In a robot's wrist this pinion turns the drive of the tool flange through a right angle. Datum: the apex where both gears' axes meet, z back along the pinion's axis.
- Mate: an equal bevel gear, 15 teeth, module 3, face width 9, shafts at 90°.
- It runs inside a sleeve that begins at z 30: 42 bore to z 43, 32 to z 110, then 30.
- Ball bearing 25 x 42 x 9 from z 34, with a 0.5 shim ahead of it that sets the mesh.
- Needle bearing for a 25 journal, z 90 to 110, running directly on the pinion.
- Drive shaft: 15 thick, its end at z 168, with a 5 x 5 x 18 key centred at z 180. It slides in from behind.
- Peak torque 23 N m, 2,420 rpm, in grease.
- 3,000 a year.

Teeth, journal and socket are one piece, since a joint between them would find no room in the sleeve. It is turned from 16MnCr5, the teeth are milled, and case-hardening serves both the flanks and the needles' track. Hardening warps so slender a shank, so the needles' track and the ball bearing's seat are then ground, and the flanks are lapped with the mate.

At the middle of the teeth, radius 19.3, the torque makes 1.2 kN, or roughly 150 MPa of bending at the root. A collar ends at z 33.5 to take the shim and bearing. The 25 shank runs on to z 190, which leaves 2.5 mm of air in the narrowest bore.

The socket is 15 wide and 28 deep. Its keyway is blind, so it ends in a groove 20 across and 6 wide, where the slotting tool and its chips run out. The wall there is 2.5 mm, and carries the torque at 13 MPa.

The model, in CadQuery:

```python
"""J6 bevel pinion."""

import math
import cadquery as cq

PLAY = 0.02  # a side, off the spigots that centre a joint
TIGHT = 0.006  # a side, on press seats
BEVEL_BACKLASH = 0.05  # off each finished tooth; J6's four meshes leave 0.8 minutes of arc at the flange
SHIM = 0.5  # DIN 988 rings, chosen from 0.1 to 1 thick, set each bevel gear's depth of mesh
BEVEL_MODULE = 3
SMALL_BEVEL = (15, 9)
KEY, KEY_DEPTH = 5, 3  # DIN 6885
RELIEF = 6  # width of the groove in which a blind keyway ends
EDGE = 0.5  # lead-in chamfer


def half_tooth(radius, module, teeth, backlash):
    """Half the angle, in radians, that a 20 degree involute tooth fills at that radius."""
    pitch = module * teeth / 2
    involute = lambda r: math.tan(a := math.acos(min(pitch * math.cos(math.radians(20)) / r, 1))) - a
    return (math.pi * module / 2 - backlash) / (2 * pitch) + involute(pitch) - involute(radius)


def on_cone(distance, height):
    """Radius and level of a point that far along the pitch cone, and that high above it."""
    return (distance + height) * math.sqrt(0.5), (distance - height) * math.sqrt(0.5)


def cone_length(teeth):
    return BEVEL_MODULE * teeth * math.sqrt(0.5)


def bevel_head(teeth, face, back):
    """The head's corners, from the dish in front over the tips to its back face."""
    heel, under = cone_length(teeth), -1.6 * BEVEL_MODULE
    toe = 1 - face / heel
    radius, level = on_cone(heel, under)
    return [
        on_cone(heel * toe, under * toe),
        on_cone(heel * toe, BEVEL_MODULE * toe),
        on_cone(heel, BEVEL_MODULE),
        (radius, level),
        (radius, back - EDGE),
        (radius - EDGE, back),
    ]


def bevel_flank(teeth, height):
    """A point of the flank at the heel, beside the gap that is centred on +x."""
    heel = cone_length(teeth)
    radius, level = on_cone(heel, height)
    half = half_tooth(heel + height, BEVEL_MODULE, teeth * math.sqrt(2), BEVEL_BACKLASH) * (heel + height)
    angle = math.pi / teeth - half / radius
    return cq.Vector(radius * math.cos(angle), radius * math.sin(angle), level)


def bevel_gaps(teeth, face):
    flank = [
        bevel_flank(teeth, -1.2 * BEVEL_MODULE) - cq.Vector(0, 0.4, 0),
        *(bevel_flank(teeth, BEVEL_MODULE * height) for height in (-1.1, 0, 1.1)),
    ]
    sections = []
    for share in (0.96 - face / cone_length(teeth), 1.26):
        left, right = ([cq.Vector(p.x, side * p.y, p.z) * share for p in flank] for side in (1, -1))
        sections.append(
            cq.Wire.assembleEdges(
                [
                    cq.Edge.makeLine(right[1], right[0]),
                    cq.Edge.makeLine(right[0], left[0]),
                    cq.Edge.makeLine(left[0], left[1]),
                    cq.Edge.makeThreePointArc(left[1], left[2], left[3]),
                    cq.Edge.makeLine(left[3], right[3]),
                    cq.Edge.makeThreePointArc(right[3], right[2], right[1]),
                ]
            )
        )
    gap = cq.Solid.makeLoft(sections, True)
    return cq.Workplane("XY").newObject(
        [gap.rotate(cq.Vector(0, 0, 0), cq.Vector(0, 0, 1), (k + 0.5) * 360 / teeth) for k in range(teeth)]
    )


SMALL_BACK = 32
SOCKET_END = 190
SOCKET_RADIUS = 7.5
KEYWAY_END = SOCKET_END - 21

head = bevel_head(*SMALL_BEVEL, SMALL_BACK)
profile = [
    (0, head[0][1]),
    *head,
    (15, SMALL_BACK),
    (15, 34 - SHIM),
    (12.5 + TIGHT, 34 - SHIM),
    (12.5 + TIGHT, 44),
    (12.5 - PLAY / 2, 44),
    (12.5 - PLAY / 2, SOCKET_END - 1),
    (12.5 - PLAY / 2 - 1, SOCKET_END),
    (SOCKET_RADIUS + EDGE, SOCKET_END),
    (SOCKET_RADIUS, SOCKET_END - EDGE),
    (SOCKET_RADIUS, SOCKET_END - 28),
    (0, SOCKET_END - 28),
]

part = (
    cq.Workplane(cq.Plane(origin=(0, 0, 0), xDir=(-1, 0, 0), normal=(0, 1, 0)))
    .polyline(profile)
    .close()
    .revolve(360, (0, 0, 0), (0, 1, 0))
)
part = part.cut(bevel_gaps(*SMALL_BEVEL))

# the groove behind the blind keyway, into which the slotting tool and its chips run out
key_height = KEY - KEY_DEPTH
relief = (
    cq.Workplane("XY", origin=(0, 0, KEYWAY_END - RELIEF))
    .circle(SOCKET_RADIUS + key_height + KEY / 10)
    .extrude(RELIEF)
)
keyway = cq.Workplane("XY", origin=(0, 0, KEYWAY_END)).box(
    SOCKET_RADIUS + key_height + 0.1, KEY, SOCKET_END - KEYWAY_END, centered=(False, True, False)
)

result = part.cut(relief).cut(keyway)
```
